- Job: closes the lower end of a wing servo over its motor and electronics, and gives the third mounting point.
- Datum: centre of the seam with the body above, z up, millimetres.
- Body above: 30 x 10 outline, R1.5, with a spigot 29.32 x 9.32 reaching to z = -0.8.
- Motor: 10 diameter at x = 7.225, lower end at z = -9; tags reach z = -10.8.
- Labels: one stuck on each broad face over the motor, 9.3 wide at x = 7.225, from z = -10.7 to 6.3. They shut any opening there.
- Circuit board with its backing: x = -11.1 to 2.9, y up to 4.03, down to z = -11.6.
- Four M1.6 screws at (±13.5, ±3.5) come down to z = -4.3.
- Lead grommet in the end at x = -15: neck 2.9 wide, from z = -4.7 to the seam, made for a 1.0 wall; behind it a keeper 4.4 wide and 1.2 thick.
- Frame: M2.5 screw across the thickness at x = 0, z = -16.3; its pad, at y = -0.9, reaches z = -13.8. Load there about 13 N.
- Dusty, dry wing pocket. Yearly need: 10,000.

A 10 mm motor in a 10 mm case leaves no wall at its sides. I bore 10.05 mm for it and cut a 3.5 mm window through each broad face. That removes the feather edges: the wall starts at about 0.29 mm beside the window. The windows end at z = -9.4, so the labels cover them and keep the dust out.

The cup is milled from 6061-T6, which takes the M1.6 threads directly. The screws engage about 3.4 mm, twice their diameter. The board room is 8.4 mm wide, with 0.8 mm walls and floor, and the cup ends at z = -12.6. A rebate 0.9 mm deep takes the spigot with 0.03 mm of play a side.

The grommet's notch is 2.6 mm wide and open at the seam, so the cup slides over a lead that is already soldered. The notch squeezes the 2.9 mm neck. A bay behind the wall holds the keeper.

The lug is 10.1 mm wide and 1.8 mm thick, with a 3 mm hole. Its 1 mm root fillets end 0.2 mm above the pad.

The model, in build123d:

```python
"""Bottom cup. z = 0 is the underside, from which the lug stands down; the seam, the brief's datum, is at z = 12.6.

The constants that begin with Z_ count from the lug's tip, 6.4 below the underside.
"""

from collections import namedtuple
from build123d import *

CASE_L, CASE_W, CASE_R = 30, 10, 1.5
FOOT_H = 6.4
CUP_H = 12.6
Z_CUP = FOOT_H
EDGE = 0.2
LIP_EDGE = 0.1
SPIGOT_IN = 0.34
SPIGOT_PLAY = 0.03
REBATE_H = 0.9
ROOM_W = 8.4  # inside the cup
LUG_T = 1.8
LUG_HOLE = 3
LUG_R = 2
FOOT_W, FOOT_HOLE_Z, FOOT_ROOT, FOOT_EDGE = 10.1, 2.7, 1, 0.3
SCREW_DX = 27
SCREW_DY = 7
SCREW_D = 1.6
SCREW_P = 0.35
TAP_DEPTH = 5.2
TAP_DRILL_DEPTH = 6.6
TAP_SINK = 2
SINK_ANGLE = 118
SCREWS = [(i * SCREW_DX / 2, j * SCREW_DY / 2) for i in (-1, 1) for j in (-1, 1)]
Gear = namedtuple("Gear", "module teeth shift thin addendum", defaults=(0, 1))
TOPPED = 0.95
SMALL_PINION, WHEEL_2 = Gear(0.2, 10, 0.4, addendum=TOPPED), Gear(0.2, 38, -0.4, thin=0.02)
PINION_3, WHEEL_4 = Gear(0.25, 13, 0.15), Gear(0.25, 28, -0.15, thin=0.015)
PINION_4, OUTPUT_WHEEL = Gear(0.3, 10, 0.35, addendum=TOPPED), Gear(0.3, 28, -0.35, thin=0.012)


def centres(pinion, wheel):
    return pinion.module * (pinion.teeth + wheel.teeth) / 2


X_OUT = -CASE_L / 2 + 6.6
X_C = X_OUT + centres(PINION_4, OUTPUT_WHEEL)
X_B = X_C + centres(PINION_3, WHEEL_4)
X_A = X_B + centres(SMALL_PINION, WHEEL_2)  # the motor's axis, set by the gears' centre distances
MOTOR_L = 15
MOTOR_BORE = 10.05
Z_MOTOR = 25
Z_MOTOR_BORE = Z_MOTOR - MOTOR_L - 0.4  # the can hangs from its front face; one that is 0.2 long still clears the cup
WINDOW_W = 3.5
FLOOR_T, ROOM_END, ROOM_R, BAY_W, END_WALL = 0.8, -12, 1.6, 4.4, 1
Z_LEAD = 16.7
NOTCH_W = 2.6
GROMMET_NECK_H = 4.8
UP = (Align.CENTER, Align.CENTER, Align.MIN)


def countersink(d, size, way=1):
    """A 90 degree lead-in for a hole of diameter d whose mouth lies on z = 0 and looks up, or down if way is -1."""
    return Solid.make_cone(d / 2 + size, d / 4, d / 4 + size, Plane(origin=(0, 0, 0), z_dir=(0, 0, -way)))


def longest_rim(face):
    return max(face.inner_wires(), key=lambda wire: wire.length).edges()


def spigot_plan(play=0, corner=None):
    with BuildSketch() as plan:
        RectangleRounded(CASE_L - 2 * (SPIGOT_IN - play), CASE_W - 2 * (SPIGOT_IN - play), corner or CASE_R - SPIGOT_IN + play)
    return plan.sketch


def case_plan():
    with BuildSketch() as plan:
        RectangleRounded(CASE_L, CASE_W, CASE_R)
    return plan.sketch


def cup_room_plan():
    with BuildSketch() as plan:
        with Locations((ROOM_END, 0)):
            Rectangle(X_A - ROOM_END, ROOM_W, align=(Align.MIN, Align.CENTER))
        fillet(plan.vertices().group_by(Axis.X)[0], ROOM_R)
        with Locations((X_A, 0)):
            Circle(ROOM_W / 2)
        with Locations((END_WALL - CASE_L / 2, 0)):
            RectangleRounded(2 * BAY_W, BAY_W, ROOM_R, align=(Align.MIN, Align.CENTER))
    return plan.sketch


lug_hole = [Plane((0, j * LUG_T / 2, FOOT_HOLE_Z - FOOT_H), z_dir=(0, j, 0)).location for j in (-1, 1)]
with BuildPart() as cup:
    extrude(case_plan(), CUP_H)
    chamfer(cup.edges().group_by(Axis.Z)[0], EDGE)
    with BuildSketch():
        RectangleRounded(FOOT_W, LUG_T, FOOT_EDGE)
    extrude(amount=-FOOT_H)
    fillet([e for e in cup.edges() if e.bounding_box().size.Z < 0.01 and abs(e.center().Z) < 0.01 and abs(e.center().Y) < LUG_T and abs(e.center().X) < FOOT_W], FOOT_ROOT)
    with BuildSketch(Plane.XZ):
        with Locations((0, -FOOT_H)):
            Rectangle(2 * FOOT_W, LUG_R, align=(Align.CENTER, Align.MIN))
            RectangleRounded(FOOT_W, FOOT_H, LUG_R, align=(Align.CENTER, Align.MIN), mode=Mode.SUBTRACT)
        with Locations((0, FOOT_HOLE_Z - FOOT_H)):
            Circle(LUG_HOLE / 2)
    extrude(amount=CASE_W, both=True, mode=Mode.SUBTRACT)
    with Locations(*lug_hole):
        add(countersink(LUG_HOLE, EDGE), mode=Mode.SUBTRACT)
    # rebate, board room, motor bore with its windows, grommet notch and tapped holes
    extrude(Pos(0, 0, CUP_H) * spigot_plan(SPIGOT_PLAY), -REBATE_H, mode=Mode.SUBTRACT)
    chamfer(longest_rim(cup.faces().sort_by(Axis.Z)[-1]), LIP_EDGE)
    extrude(Pos(0, 0, FLOOR_T) * cup_room_plan(), CUP_H, mode=Mode.SUBTRACT)
    with Locations((X_A, 0, Z_MOTOR_BORE - Z_CUP)):
        Cylinder(MOTOR_BORE / 2, CUP_H, align=UP, mode=Mode.SUBTRACT)
        Box(WINDOW_W, 2 * CASE_W, CUP_H, align=UP, mode=Mode.SUBTRACT)
    with Locations((-CASE_L / 2, 0, Z_LEAD - GROMMET_NECK_H / 2 - Z_CUP)):
        Box(4 * END_WALL, NOTCH_W, CUP_H, align=UP, mode=Mode.SUBTRACT)
    with Locations(*[(x, y, CUP_H - REBATE_H) for x, y in SCREWS]):
        CounterSinkHole(SCREW_D / 2, TAP_SINK / 2, TAP_DEPTH - REBATE_H, SINK_ANGLE)
        Hole((SCREW_D - SCREW_P) / 2, TAP_DRILL_DEPTH - REBATE_H)

result = cup.part
```
